Floor, back and ceiling of the cooled chamber in a medicine vending machine. Foam is poured behind it. Take x from the left wall, y from the chamber's front edge, z from its floor.

- Chamber inside: 800 wide, 578 deep, 1,757 high. The side walls' outer faces are 802 apart, and their 15 mm flanges lie inside this part.
- Air sleeves, 125 outside: through the back at x 165 and 300, z 157; through the floor at the same x, y 276.
- 4.2 mm sheet-metal screws hold an air duct (x 50 and 750; z 437, 1,057 and 1,677) and a cooling deck (x 470 and 740, y 203).
- Six cord reels, each on two such screws at x 367.5 and 429.5; the first at z 779.5, then every 175. Each pulls forward with up to 92 N, 18 above its screws.
- Cool, with some condensation.
- 300 needed yearly.

Floor, back and ceiling are one sheet with two bends, so there is no joint where floor and ceiling meet the back, through which water could get into the foam. The blank is about 2.9 m by 802 mm.

Galvanised steel stands the condensation without paint. A thickness of 0.8 mm is enough because the foam bonds to the sheet and backs it everywhere. The back is 802 mm wide to cover the side walls' outer faces, and their flanges are spot-welded inside it.

All fixing holes are 3.2 mm pilots for the 4.2 mm screws. A reel's 92 N acts 18 mm above its two screws and pries the reel over its lower edge, so each screw takes up to about 90 N. The four air openings are 125.6 mm, which leaves 0.3 mm round each sleeve, little enough to keep the foam back. Everything is cut by laser in the flat, before bending.

CAD program (FreeCAD, mm):

```python
"""Liner wrap.

x runs from the cabinet's left side, y back from the door faces, z up from the ground;
the brief's datum (left wall, chamber's front edge, chamber's floor) lies at (50, 72, 183).
"""

from math import atan2, degrees
import FreeCAD as App
import Part
from FreeCAD import Vector

DEPTH = 700
HEIGHT = 1990
BASE_TOP = 133
FACE = 72  # the cabinet's front, behind the doors
LINER_T = 1
WRAP_T = 0.8
WALL = 50
CHAMBER = 800
MID = WALL + CHAMBER / 2
IN_LOW, IN_TOP, IN_BACK = BASE_TOP + WALL, HEIGHT - WALL, DEPTH - WALL
CROSS_STRIP_L = CHAMBER + 2 * LINER_T
PILOT = 3.2
WALL_GAP = 1.5
UPRIGHT_YS = (327, 607)
UPRIGHT_LOW = 605
HOLE_PITCH, TRAY_PITCH, SLOPED_TRAYS = 25, 175, 6
UPRIGHT_SPAN, TRAY_RISE = UPRIGHT_YS[1] - UPRIGHT_YS[0], 4 * HOLE_PITCH
SLOPE = degrees(atan2(TRAY_RISE, UPRIGHT_SPAN))  # 19.7 degrees
LEVEL_Z = UPRIGHT_LOW + HOLE_PITCH
SLOPED_Z = LEVEL_Z + 9 * HOLE_PITCH
SLIDE_HOLE = 44
SLIDE_Z = -21
TRAY_L = 368
TRAY_X = MID - WALL_GAP
REEL_DROP = 18
REEL_SCREWS = 62
CORD_Z = -3.5
DUCT_XS = (110, 790)
DUCT_T = 0.8
DECK_T = 1.5
DECK_Z = IN_LOW + DECK_T
AIR_XS, AIR_D, AIR_Y, AIR_Z = (215, 350), 125, 348, 340
BACK = Vector(0, 1, 0)
UP = Vector(0, 0, 1)


def about(middle, size):
    return middle - size / 2, middle + size / 2


def block(x, y, z, r):
    """A block with its upper and lower back edges rounded; each size is (from, to)."""
    box = Part.makeBox(x[1] - x[0], y[1] - y[0], z[1] - z[0], Vector(x[0], y[0], z[0]))
    middle = (x[0] + x[1]) / 2
    edges = [e for e in box.Edges
             if abs(e.CenterOfMass.x - middle) < 0.01 and abs(e.CenterOfMass.y - y[1]) < 0.01]
    return box.makeFillet(r, edges)


def holes(d, points, way, reach=6):
    """Holes through the walls that lie within reach of the points."""
    return [Part.makeCylinder(d / 2, 2 * reach, Vector(*p) - way * reach, way) for p in points]


TRAY_ZS = [SLOPED_Z + k * TRAY_PITCH for k in range(SLOPED_TRAYS)]
TRAYS = [App.Placement(Vector(TRAY_X, UPRIGHT_YS[0], z), App.Rotation(Vector(1, 0, 0), SLOPE))
         * App.Placement(Vector(0, -SLIDE_HOLE, -SLIDE_Z), App.Rotation()) for z in TRAY_ZS]
REELS = [Vector(TRAY_X, IN_BACK, tray.multVec(Vector(0, TRAY_L, CORD_Z)).z - REEL_DROP) for tray in TRAYS]
DUCT_SCREWS = [(x, IN_BACK - DUCT_T, z) for x in (DUCT_XS[0] - 10, DUCT_XS[1] + 10) for z in (620, 1240, 1860)]
DECK_SCREWS = [(x, y, DECK_Z) for x, y in ((520, 275), (790, 275))]

# back sheet with top and bottom flanges; the inside radius is one thickness
outside = block(about(MID, CROSS_STRIP_L), (FACE, IN_BACK + WRAP_T), (IN_LOW - WRAP_T, IN_TOP + WRAP_T), 2 * WRAP_T)
inside = block(about(MID, CROSS_STRIP_L + 20), (FACE - 10, IN_BACK), (IN_LOW, IN_TOP), WRAP_T)
part = outside.cut(inside)

cutters = holes(AIR_D + 0.6, [(x, IN_BACK, AIR_Z) for x in AIR_XS], BACK)
cutters += holes(AIR_D + 0.6, [(x, AIR_Y, IN_LOW) for x in AIR_XS], UP)
cutters += holes(PILOT, DUCT_SCREWS + [(x, r.y, r.z) for r in REELS for x in about(r.x, REEL_SCREWS)], BACK)
cutters += holes(PILOT, DECK_SCREWS, UP)

result = part.cut(cutters)
Part.show(result)
```
